- Joins a slim nylon prosthetic socket to the adapter under it, and houses the liner's lock.
- Datum: the top of the adapter's plate, where the anchor's foot stands, z = 0, z up. The nylon begins at z = 12, above the collar.
- Adapter: M36 x 1.5 stud, 12 mm long, entering from below. It is turned square to the socket, then locked by a pinch collar, 11 mm high and bored 42.04 mm, round the anchor's foot.
- Lock: 34.4 mm in diameter, from z = 16 to 40. Its 6 mm release plunger points to the left at z = 26.
- Liner's end: a 22 mm boss reaches down to the lock. Above it the radius is 13 at z = 44, 19.2 at 50, 23.5 at 64 and 28.8 at 82.
- Socket's outside: 45 to 48 mm across up to z = 42, widening to about 75 mm at z = 82.
- Load: 130 kg and 140 Nm, mostly fore and aft. Sweat and rain.
- 300 a year.

In the neck there is hardly any room for nylon, so the anchor itself has to carry the 140 Nm up to where the socket is wide. I turn it from 7075 and anodise it. It is 42 mm outside at the foot and flares to 60 mm at z = 82, where its wall thins to 1 mm and hands the load over to the bonded socket. The cup inside follows the liner's end.

Below, a 34.5 mm bore takes the lock, which stops against a 4 mm floor with a 24 mm throat for the liner's boss. The M36 thread leaves 3 mm of wall: 140 Nm / 3,350 mm³ is about 42 MPa.

A 2.5 mm slit lets the collar pinch the thread. It lies on the left, near the neutral axis of fore-and-aft bending, and ends in the plunger's 6.5 mm hole, so it has no sharp end.

The part in OpenSCAD (millimetres):

```openscad
// Socket anchor. Carries the leg's moment through the socket's slim neck, and hands it on where the socket is 75 mm across.

$fn = 96;
eps = 0.01;

STUD_D = 36;
STUD_PITCH = 1.5;
STUD_L = 12;
LOCK_TOP = 40;
LOCK_BUTTON_Z = 26;
LOCK_BUTTON_D = 6;
ANCHOR_R = 21;
ANCHOR_FLOOR = 44;
ANCHOR_RIM = [30, 82];
ANCHOR_BORE = STUD_D - STUD_PITCH;
ANCHOR_THROAT = 24;
COLLAR_SLIT = 2.5;

function unit(v) = v / norm(v);

// The points of an arc of radius r that rounds the corner between two others.
function rounded(before, corner, after, r, steps = 16) =
    let (
        back = unit(before - corner),
        on = unit(after - corner),
        half = acos(back * on) / 2,
        centre = corner + unit(back + on) * r / sin(half),
        first = corner + back * r / tan(half) - centre,
        start = atan2(first[1], first[0]),
        sweep = sign(cross(-back, on)) * (180 - 2 * half)
    )
    [for (i = [0:steps])
        let (a = start + sweep * i / steps)
        centre + r * [cos(a), sin(a)]];

anchor_outside = concat(
    [[ANCHOR_R, 0]],
    rounded([ANCHOR_R, 0], [ANCHOR_R, ANCHOR_FLOOR], ANCHOR_RIM, 30),
    [ANCHOR_RIM]
);

cup_rim = [ANCHOR_RIM[0] - 1, ANCHOR_RIM[1]];
cup_throat = [ANCHOR_THROAT / 2, ANCHOR_FLOOR];
anchor_cup = concat(
    [cup_rim],
    rounded(cup_rim, [ANCHOR_R - 3, ANCHOR_FLOOR], cup_throat, 5),
    [cup_throat]
);

module anchor() {
    difference() {
        rotate_extrude()
            polygon(concat(anchor_outside, anchor_cup, [[ANCHOR_THROAT / 2, 0]]));

        translate([0, 0, -eps])
            cylinder(d = ANCHOR_BORE, h = LOCK_TOP + eps);
        translate([0, 0, -eps])
            cylinder(d = STUD_D, h = STUD_L + 3 + eps);
        translate([0, 0, LOCK_BUTTON_Z])
            rotate([-90, 0, 0])
                cylinder(d = LOCK_BUTTON_D + 0.5, h = 30);
        translate([-COLLAR_SLIT / 2, ANCHOR_R - 6, -eps])
            cube([COLLAR_SLIT, 12, LOCK_BUTTON_Z + eps]);
    }
}

anchor();
```
